Last gear of a micro servo, and the stub that the customer's horn fits on. Heights are from the deck.

- Driver: glass-filled nylon, 8 teeth, module 0.3, 25°, tips 3.15 mm, at 4.4 mm centres ±0.055. Teeth free from 4.0 to 6.6; its 6.85 mm wheel lies below. Reduction 21:8.
- Sensor shaft from below: 1.00 mm steel, tip at 6.40, with a flat 0.2 deep over its last 1.7 mm. It must turn with the gear without play, and it bends most where it enters.
- A gear end at 4.15, 2.83 mm over its teeth, takes push.
- Cover bearing: 4.00 mm bore, 6.75 to 7.80, with a 0.3 mm chamfer below. Over the driver's pin, 4.4 mm from this gear's axis, the cover has a cap 2.6 mm across, with its top at 8.30.
- Horn: 28-tooth, 3.9 mm spline, socket 2.35 deep, 1.4 mm thread-forming screw. It must not rub on the cover.
- 69 mN·m at stall; humid air.
- 300,000 a year.

Stall puts 22 N on one tooth. With a 2.4 mm face I estimate about 100 MPa at the root, so the gear needs a glass-filled resin. PBT takes up little water, which keeps the journal free in humid air. Wheel, journal and spline are one moulding, so they share an axis.

The journal is 3.95 mm, with 0.05 of play, and ends at 7.95. The horn stops on that shoulder, 0.15 above the cover round the bearing. The spline rises 2.35 mm from it. The cover's cap stands 0.35 higher than the shoulder, from 3.1 mm off the axis, so a flat-bottomed horn would strike it. For its first 0.6 mm above the shoulder, the horn must be no more than 5.8 mm in diameter.

The shaft's socket is 2.2 mm deep. Its first 0.7 is round, so the shaft can keep its full section where it bends most. Above that it is D-shaped, with two crush ribs on the flat to take out the play. The horn screw's 1.2 mm hole is 3.3 deep and leaves a 0.6 mm web over the socket.

Three gates sit in pockets 0.35 mm deep, so their stubs clear the driver's wheel. Each stands behind a tooth gap, which keeps weld lines out of the roots.

The part in CadQuery (millimetres):

```python
"""Output gear. The origin is on its axis, at the wheel's lower face, 4.2 above the deck."""

import math
import cadquery as cq

PIN_PRESS = 0.01
LEAD_IN = 0.15
MAIN_CENTRES = 4.4
TIP_CLEARANCE = 0.09  # with the backlash, it keeps each mesh free at the closest centres and with damp nylon
ROOT_ROUND = 0.5  # in modules; the round root of a wheel reaches so high
MODULE, PRESSURE_ANGLE, PINION_TEETH, WHEEL_TEETH = 0.3, 25, 8, 21
PINION_TIP, WHEEL_TIP, PINION_SHIFT, BACKLASH = 3.15, 6.75, 0.4, 0.08
OUTPUT_FACES = (4.2, 6.6)
GATES, GATE_POCKET_D, GATE_POCKET_H = 3, 0.7, 0.35
OUTPUT_GATE_RADIUS, OUTPUT_GATE_ANGLE = 1.95, 180 / WHEEL_TEETH  # outside the thrust face, each behind a gap
COLLAR_D, COLLAR_H, JOURNAL_D, JOURNAL_TOP, OUTPUT_TOP = 4.25, 0.2, 3.95, 7.95, 10.3
SPLINE_D, SPLINE_TEETH, SPLINE_DEPTH, SPLINE_LEAD = 3.9, 28, 0.1, 0.25
TIP_RECESS_D, TIP_RECESS_H = 2.8, 0.05
HORN_HOLE_D, HORN_HOLE_DEPTH = 1.2, 3.3  # for a thread-forming horn screw of 1.4
KNURL_H = 0.04
KNURL_R = 0.08
SHAFT_D = 1
SHAFT_FLAT = 0.2
KEY_DEPTH, KEY_ROUND = 2.2, 0.7  # how far it stands in the output gear; where it bends most, at the mouth, it stays round


def polar(radius, degrees):
    return (radius * math.cos(math.radians(degrees)), radius * math.sin(math.radians(degrees)))


def involute(angle):
    return math.tan(angle) - angle


def toothed(teeth, shift, tip_d, root_d, root_round=0):
    """Outline of an involute spur gear with a tooth on +x and fully round roots."""
    alpha, pitch = math.radians(PRESSURE_ANGLE), 360 / teeth
    base, root, tip = MODULE * teeth / 2 * math.cos(alpha), root_d / 2, tip_d / 2
    at_base = (math.pi / 2 + 2 * shift * math.tan(alpha) - BACKLASH / 2 / MODULE) / teeth + involute(alpha)
    start = max(base, root + root_round * MODULE)
    flank = [(r, math.degrees(at_base - involute(math.acos(base / r)))) for r in (start + (tip - start) * (k / 4) ** 1.5 for k in range(5))]
    foot, land = flank[0][1], flank[-1][1]
    outline = cq.Workplane("XY")
    for middle in (k * pitch for k in range(teeth)):
        outline = (
            outline.spline([polar(r, middle - half) for r, half in flank])
            .threePointArc(polar(tip, middle), polar(tip, middle + land))
            .spline([polar(r, middle + half) for r, half in reversed(flank)])
            .threePointArc(polar(root, middle + pitch / 2), polar(start, middle + pitch - foot))
        )
    return outline.close()


def root_against(mate_tip):
    return 2 * (MAIN_CENTRES - TIP_CLEARANCE) - mate_tip


def wheel_outline():
    """The wheel takes the profile shift that closes the centre distance."""
    alpha, teeth = math.radians(PRESSURE_ANGLE), PINION_TEETH + WHEEL_TEETH
    working = math.acos(MODULE * teeth / 2 * math.cos(alpha) / MAIN_CENTRES)
    shift = (involute(working) - involute(alpha)) * teeth / 2 / math.tan(alpha) - PINION_SHIFT
    return toothed(WHEEL_TEETH, shift, WHEEL_TIP, root_against(PINION_TIP), ROOT_ROUND)


def lead_in(at, z, d, into, size=LEAD_IN):
    """Cutter for the chamfered mouth of an upright hole; into is 1 if the hole runs up from z, -1 if down."""
    return cq.Workplane(obj=cq.Solid.makeCone(d / 2 + size, d / 2, size, cq.Vector(*at, z), cq.Vector(0, 0, into)))


def gate_pockets(radius, start=0):
    """They keep the gates' marks off what the wheel's flat face passes"""
    pocket = cq.Solid.makeCone(GATE_POCKET_D / 2 + GATE_POCKET_H / 2, GATE_POCKET_D / 2, GATE_POCKET_H)
    return cq.Workplane("XY").polarArray(radius, start, 360, GATES).eachpoint(lambda loc: pocket.moved(loc), True)


wheel, journal, top = (z - OUTPUT_FACES[0] for z in (OUTPUT_FACES[1], JOURNAL_TOP, OUTPUT_TOP))

spline_lead = (
    cq.Workplane("XZ")
    .polyline([
        (SPLINE_D / 2 - SPLINE_LEAD, top),
        (SPLINE_D / 2 + SPLINE_LEAD / 2, top - 2 * SPLINE_LEAD),
        (SPLINE_D / 2 + SPLINE_LEAD / 2, top),
    ])
    .close()
    .revolve(360, (0, 0, 0), (0, 1, 0))
)
gear = (
    cq.Workplane("XY", origin=(0, 0, journal))
    .spline(
        [polar(SPLINE_D / 2 - SPLINE_DEPTH * (k % 2), k * 180 / SPLINE_TEETH) for k in range(2 * SPLINE_TEETH)],
        periodic=True,
        makeWire=True,
    )
    .extrude(top - journal)
    .cut(spline_lead)
    .union(cq.Workplane("XY").circle(JOURNAL_D / 2).extrude(journal))
    .union(cq.Workplane("XY").circle(COLLAR_D / 2).extrude(wheel + COLLAR_H))
    .union(wheel_outline().extrude(wheel))
    .faces(">Z")
    .workplane(origin=(0, 0, top))
    .cboreHole(HORN_HOLE_D, TIP_RECESS_D, TIP_RECESS_H, HORN_HOLE_DEPTH)
    .cut(lead_in((0, 0), top - TIP_RECESS_H, HORN_HOLE_D, -1))
    .cut(gate_pockets(OUTPUT_GATE_RADIUS, OUTPUT_GATE_ANGLE))
)

# Socket for the shaft; two crush ribs on its flat take the play out of the key
flat = (
    cq.Workplane("XY")
    .box(SHAFT_D, SHAFT_D, KEY_DEPTH, centered=(False, True, False))
    .translate((SHAFT_D / 2 - SHAFT_FLAT - PIN_PRESS / 2, 0, 0))
)
rib_x = SHAFT_D / 2 - SHAFT_FLAT - KNURL_H + KNURL_R
ribs = (
    cq.Workplane("XY")
    .pushPoints([(rib_x, -SHAFT_D / 4), (rib_x, SHAFT_D / 4)])
    .polygon(4, 2 * KNURL_R)
    .extrude(KEY_DEPTH)
)
socket = (
    cq.Workplane("XY")
    .circle((SHAFT_D - PIN_PRESS) / 2)
    .extrude(KEY_DEPTH)
    .cut(flat)
    .cut(ribs)
    .union(cq.Workplane("XY").circle((SHAFT_D - PIN_PRESS) / 2).extrude(KEY_ROUND))
)

result = gear.cut(socket).cut(lead_in((0, 0), 0, SHAFT_D - PIN_PRESS, 1))
```
